- Carries a cable chain's tray behind a gantry beam. Each tray is 1,600 mm long and rests on two of these, 900 mm apart.
- Datum: the beam's flat back face, and the tray's underside, which lies 22 mm below the beam's top. The beam is a steel box 200 mm high with corners of 16 mm radius.
- The tray's floor is 3 mm thick and covers 97 to 237 mm behind the beam. It has a hole for an M6 screw 215 mm behind the beam, over the middle of each arm. Only its top can be reached with a key.
- Load: about 100 N, 167 mm behind the beam, from tray, chain and leads.
- All trays must lie in line along the beam.
- Indoors, painted with the beam. 480 a year.

An angle is enough: one leg lies on the beam and one under the tray. I laser-cut it from 8 mm S235 and bend it once, at 12 mm inner radius, then weld it to the beam.

At 60 mm width, 100 N at 167 mm gives 16,700 / 640 = 26 MPa at the root and a sag of 0.3 mm. The thickness also serves the screw: 8 mm holds a full M6 thread, so nobody has to hold a nut under the tray.

The upper leg reaches 240 mm, just past the tray's far edge. The other runs 80 mm down the beam, and starts below the rounded corner, so it lies flat for its weld. The thread is cut after welding, in line with its neighbours, because the welds would shift holes made earlier.

The part in build123d (millimetres):

```python
"""Tray arm."""

from build123d import *

BEAM_W = 200
BEAM_FRONT = 190
HEAVY_BEND_R = 12  # in 8 mm steel
X_CHAIN_Y = 550
TRAY_Y = X_CHAIN_Y + 7
TRAY_ARM = (60, 240, 80)
TRAY_ARM_T = 8
TRAY_SCREW_Y = 48
DOWN = (Align.CENTER, Align.CENTER, Align.MAX)


def level(z):
    return Pos(0, 0, z)


TRAY_ARM_TAPS = [(0, TRAY_Y + TRAY_SCREW_Y - BEAM_FRONT - BEAM_W)]


def holes(on, spots, d, depth):
    with Locations(on), Locations(*spots):
        Cylinder(d / 2, depth, align=DOWN, mode=Mode.SUBTRACT)


def folded(points, t, plane, radius=None):
    """The section of a sheet that is bent at this inner radius, or at t; points lie on its middle line."""
    with BuildSketch() as section:
        with BuildLine() as middle:
            FilletPolyline(*points, radius=(radius or t) + t / 2)
        add(Face(middle.wire().offset_2d(t / 2, side=Side.LEFT)))
        add(Face(middle.wire().offset_2d(t / 2, side=Side.RIGHT)))
    return plane * section.sketch


with BuildPart() as arm:
    (w, reach, drop), half = TRAY_ARM, TRAY_ARM_T / 2
    extrude(folded([(half, -drop), (half, -half), (reach, -half)], TRAY_ARM_T, Plane.YZ, HEAVY_BEND_R), w / 2, both=True)
    holes(level(0), TRAY_ARM_TAPS, 6, TRAY_ARM_T)

result = arm.part
```
